A drone's flat hub is open at the front and the rear. Design the wall that closes each opening against spray and dust.

Datum: the middle of the opening, on the lower plate's upper face.
- The plates are 2 mm thick and leave 42 mm between them.
- Each plate has two slots for this wall, 14.3 × 1.8 mm, centred 48 mm left and right.
- Arm blocks leave 121 mm of width at the wall.
- The upper plate is lowered on last; after that no hand fits behind the wall.
- Nothing is mounted on the wall. It takes knocks from boots and crates, fertiliser and a nightly rinse.
- 600 a year.

Since no hand fits behind it once the hub is closed, the wall should hold itself. I give it two tabs at each long edge, which stand in the plates' slots and are trapped when the upper plate comes down. It needs no screws.

It is a flat laser-cut blank of 5052-H32, which resists fertiliser well. At 1.5 mm thick and with tabs 14 long, it has 0.3 mm of play in the slots both ways, enough for four tabs to find their places at once.

The body is 119 mm long, about 1 mm short of the arm block at each end. Unsealed, a slit 1 mm wide and 42 mm high at each end would let in dust and the nightly rinse, and so would the 0.15 mm over its top edge and the play round its tabs. So once the upper plate is down, a bead of neutral-cure silicone is run round all four edges from outside, filling both slits over their full height, and the four slots are filled flush with the plates. Whoever lifts the upper plate for a repair has to cut the bead first and run a new one afterwards. The body is 41.85 mm high, so the plates close on their blocks and posts and never on the wall. The tabs end flush with the lower plate's underside and 0.15 mm below the upper plate's top.

CAD program (FreeCAD, mm):

```python
"""Side panel, drawn flat: x along the opening, y up, z outward. Origin on the inner face, 21 mm above the lower plate's upper face."""

import FreeCAD as App
import Part
from FreeCAD import Vector

HUB_GAP = 42
PLATE_T = 2
PANEL_T = 1.5
PANEL_L = 119  # the 1 mm left at each end is filled with silicone once the hub is closed
TAB_L, TAB_PITCH, TAB_PLAY = 14, 96, 0.15
CLINCH_HOLE = 5.4
HANGER_Y = 25
HANGER_SCREWS_Z = (-12, 12)


def panel_outline(hanger):
    """Seen from outside, about mid-height between the plates; hanger 1 or -1 adds two nut holes right or left of the middle, 0 (as here) adds none."""
    bottom = -HUB_GAP / 2
    top = HUB_GAP / 2 - TAB_PLAY
    tabs = (-TAB_PITCH / 2, TAB_PITCH / 2)

    points = [Vector(-PANEL_L / 2, bottom, 0)]
    for x in tabs:
        points += [
            Vector(x - TAB_L / 2, bottom, 0),
            Vector(x - TAB_L / 2, bottom - PLATE_T, 0),
            Vector(x + TAB_L / 2, bottom - PLATE_T, 0),
            Vector(x + TAB_L / 2, bottom, 0),
        ]
    points += [Vector(PANEL_L / 2, bottom, 0), Vector(PANEL_L / 2, top, 0)]
    for x in reversed(tabs):
        points += [
            Vector(x + TAB_L / 2, top, 0),
            Vector(x + TAB_L / 2, top + PLATE_T, 0),
            Vector(x - TAB_L / 2, top + PLATE_T, 0),
            Vector(x - TAB_L / 2, top, 0),
        ]
    points += [Vector(-PANEL_L / 2, top, 0), points[0]]
    outline = Part.Face(Part.makePolygon(points))

    if hanger:
        for z in HANGER_SCREWS_Z:
            hole = Part.makeCircle(CLINCH_HOLE / 2, Vector(hanger * HANGER_Y, z, 0))
            outline = outline.cut(Part.Face(Part.Wire(hole)))
    return outline


panel = panel_outline(0).extrude(Vector(0, 0, PANEL_T))

result = panel
Part.show(result)
```
